This part carries a mobile robot's main electrical units, 10.4 kg in all. Datum: the plate's centre, x toward the vehicle's rear.

- Six M4 pillars, 10 mm high: x ±107 at y −310, 28 and 310.
- M4 fixings, all driven from above:
  - arm controller, 6 kg: x ±80, y 50 and 294
  - computer: x −52, y −48 and −212
  - safety controller: x 63, y −48 and −152
  - converter: x 63, y −173 and −287
  - contactors: x −72 and −17, y −234 and −298
  - terminal: x 3, y ±27
- Cables rise through a 30 mm floor grommet at x 88, y 0.
- Room: x −142 to 121, y ±326.
- The loaded plate leaves rearward through an opening 652 mm wide and 146 mm high. The tallest unit is 118 mm.
- Dry, fan-cooled space. 60 a year.

Sixteen fixings have to hold in a plate that must stay thin, because 118 mm of unit leaves 28 mm of the opening's height. I use 2 mm galvanised sheet with M4 rivet nuts, so nobody has to reach beneath it. It needs no paint in a dry space.

The plate is 234 × 640 mm, which passes the opening with 6 mm at each side. Flat, it would sag about 11 mm when it is carried out loaded, held at its two ends. Turning up both long edges by 20 mm raises its second moment of area from 156 to about 8,300 mm⁴, and the sag falls to 0.2 mm. The flanges point upward, because the pillars leave only 10 mm beneath.

The cable hole is 40 mm, which clears the grommet below. The plate is laser cut and gets two bends; the holes for the rivet nuts are drilled afterwards.

The part in build123d (millimetres):

```python
"""Electrical plate."""

import math
from functools import cache
from build123d import *

class Sizes:
    """A named set of sizes."""

    def __init__(self, **sizes):
        self.__dict__.update(sizes)


CLEAR = {2: 2.4, 2.5: 2.9, 3: 3.4, 4: 4.5, 5: 5.5, 6: 6.6, 8: 9, 10: 11}
RIVET_NUT = {4: Sizes(hole=6, head=6.9, neck=4.7, l=10.5, thread=4.5), 5: Sizes(hole=7, head=7.9, neck=5.6, l=12.5, thread=5.5)}  # reduced head, for sheet to 3
SKIN = 2
BEND_R = 2
WAIST_Z = 200
MID_POST_X = 255
FLOOR = Sizes(t=6, z=WAIST_Z - 6, x=524, y=333, well=(68, 265), hatch=(-400, -130, 286), end_hole=485, motor_hole=(88, 70), grommet=30)
PLATE = Sizes(x=397, l=234, w=640, z=WAIST_Z + 10, feet=(214, 620), middle=28, flange=20)
EAR = 14
UNITS = {
    "Arm controller": Sizes(size=(200, 230, 110), at=[(397, 172)], screws=4, grams=6000, sold="arm controller, 48 V DC, 1 kW peak, with separate logic supply, safety inputs and safe home output"),
    "Vehicle computer": Sizes(size=(100, 150, 60), at=[(345, -130)], screws=2, grams=1600, sold="fanless vehicle computer 24 V 40 W, CAN, Ethernet, wireless"),
    "Safety controller": Sizes(size=(90, 90, 100), at=[(460, -100)], screws=2, grams=700, sold="two-channel safety controller 24 V 8 W, with speed monitoring and field selection"),
    "Converter": Sizes(size=(90, 100, 45), at=[(460, -230)], screws=2, grams=900, sold="DC converter 48 V to 24 V 10 A, fused"),
    "Contactor": Sizes(size=(46, 50, 70), at=[(325, -266), (380, -266), (192, 158, 90)], screws=2, grams=450, sold="DC contactor 48 V 100 A with auxiliary contact, coil 24 V"),
    "Wheel drive": Sizes(size=(90, 110, 40), at=[(28, -205, 90), (28, 205, 90)], screws=2, grams=750, sold="servo drive 48 V 15 A, 45 A peak, logic supply 24 V, brake output with release input, safe torque off and safe speed"),
    "Main fuse": Sizes(size=(40, 70, 35), at=[(173, -270)], screws=2, grams=150, sold="bolt-down fuse 58 V 80 A in its holder"),
    "Control fuses": Sizes(size=(40, 40, 35), at=[(173, -185)], screws=2, grams=80, sold="fuse block 58 V with two fuses, 7.5 A and 3 A"),
    "Busbar block": Sizes(size=(80, 110, 45), at=[(195, 253)], screws=2, grams=500, sold="two-pole distribution block 125 A with branch fuses"),
    "Brake chopper": Sizes(size=(90, 150, 50), at=[(205, 0)], screws=2, grams=900, sold="braking chopper 48 V with its resistor of 1.5 ohm, cuts in at 57 V, 2 kW peak, with thermal cut-out"),
    "Precharge relay": Sizes(size=(40, 60, 40), at=[(215, -195)], screws=2, grams=150, sold="precharge relay 48 V with its resistor of 22 ohm, coil 24 V"),
    "Backup supply": Sizes(size=(80, 150, 70), at=[(-474, -225)], screws=2, grams=1700, sold="DC backup supply 24 V 5 A with its own protected cells of 1.2 Ah and thermistor"),
    "Brake relay": Sizes(size=(40, 60, 50), at=[(-470, -75)], screws=2, grams=100, sold="two-pole relay 24 V 6 A with blocking diodes"),
    "Signal terminal": Sizes(size=(100, 40, 35), at=[(-465, 75), (400, 0)], screws=2, grams=250, sold="sensor and signal distributor 24 V, ten keyed sockets"),
}
DOWN = (Align.CENTER, Align.CENTER, Align.MAX)


def grid(dx, dy, z=0):
    """Places at the corners of a rectangle."""
    return [Pos(x, y, z) for x in (-dx / 2, dx / 2) for y in (-dy / 2, dy / 2)]


def outline(corners):
    """A face through corners (x, y); a third number is the corner's radius, or its chamfer if negative."""
    points, ends = [Vector(*c[:2]) for c in corners], []
    for k, corner in enumerate(corners):
        p, size = points[k], corner[2] if len(corner) > 2 else 0
        back, on = (points[k - 1] - p).normalized(), (points[(k + 1) % len(points)] - p).normalized()
        half = math.radians(back.get_angle(on)) / 2
        leg = size / math.tan(half) if size > 0 else -size
        ends.append((p + back * leg, p + (back + on).normalized() * (size / math.sin(half) - size) if size > 0 else None, p + on * leg))
    edges = []
    for (a, middle, b), following in zip(ends, ends[1:] + ends[:1]):
        if (b - a).length > 1e-6:
            edges.append(Edge.make_line(a, b) if middle is None else Edge.make_three_point_arc(a, middle, b))
        if (following[0] - b).length > 1e-6:
            edges.append(Edge.make_line(b, following[0]))
    face = Face(Wire(edges))
    return face if face.normal_at().Z > 0 else -face


def beside(corners, t):
    """The open line that runs t to the left of the corners, its radii following."""
    points = [Vector(*c[:2]) for c in corners]
    ways = [(b - a).normalized() for a, b in zip(points, points[1:])]
    line = []
    for corner, p, a, b in zip(corners, points, ways[:1] + ways, ways + ways[-1:]):
        q = p + Vector(-a.Y - b.Y, a.X + b.X) * (t / (1 + a.dot(b)))
        line.append((q.X, q.Y, corner[2] - math.copysign(t, a.cross(b).Z)) if len(corner) > 2 else (q.X, q.Y))
    return line


def bent(corners, t):
    """Section of a bent sheet: one of its faces runs through the corners, the metal lies to the left."""
    return outline(corners + beside(corners, t)[::-1])


def drill(places, d, depth):
    with Locations(*places):
        Cylinder(d / 2, depth, align=DOWN, mode=Mode.SUBTRACT)


def nut_holes(places, m, depth):
    """Holes for rivet nuts, broken just enough to take the head flush."""
    r, head = RIVET_NUT[m].hole / 2, RIVET_NUT[m].head / 2
    section = outline([(0, -depth), (r, -depth), (r, r - head), (head, 0), (0, 0)])
    with Locations(*places):
        add(Solid.revolve(Plane.XZ * section, 360, Axis.Z), mode=Mode.SUBTRACT)


def unit_place(at):
    x, y, *angle = at
    return Pos(x, y, PLATE.z + SKIN if x > MID_POST_X else WAIST_Z) * Rot(0, 0, sum(angle))


def unit_holes(unit):
    w, d, _ = unit.size
    return grid(w - 40, d + EAR) if unit.screws == 4 else [Pos(0, s * (d + EAR) / 2) for s in (-1, 1)]


def unit_screws(on_plate):
    """Where the electrics are screwed to their plate, or to the floor."""
    return [(p.X, p.Y) for unit in UNITS.values() for at in unit.at if (at[0] > MID_POST_X) == on_plate for p in ((unit_place(at) * h).position for h in unit_holes(unit))]


PLATE_FEET = [(PLATE.x + at.position.X, at.position.Y) for at in grid(*PLATE.feet)] + [(PLATE.x + s * PLATE.feet[0] / 2, PLATE.middle) for s in (-1, 1)]
PLATE_NUTS = [Pos(*p, SKIN) for p in unit_screws(True)]


@cache
def make_electrical_plate():
    """Drawn with the plate's centre at x = 397, y = 0, so take 397 from x for the brief's datum; its underside is z = 0."""
    front, back, outer = PLATE.x - PLATE.l / 2, PLATE.x + PLATE.l / 2, BEND_R + SKIN
    with BuildPart() as plate:
        extrude(Plane.XZ * bent([(front, PLATE.flange), (front, 0, outer), (back, 0, outer), (back, PLATE.flange)], SKIN), PLATE.w / 2, both=True)
        drill([Pos(*p, SKIN) for p in PLATE_FEET], CLEAR[4], SKIN)
        drill([Pos(FLOOR.end_hole, 0, SKIN)], FLOOR.grommet + 10, SKIN)
        nut_holes(PLATE_NUTS, 4, SKIN)
    return plate.part


result = make_electrical_plate()
```
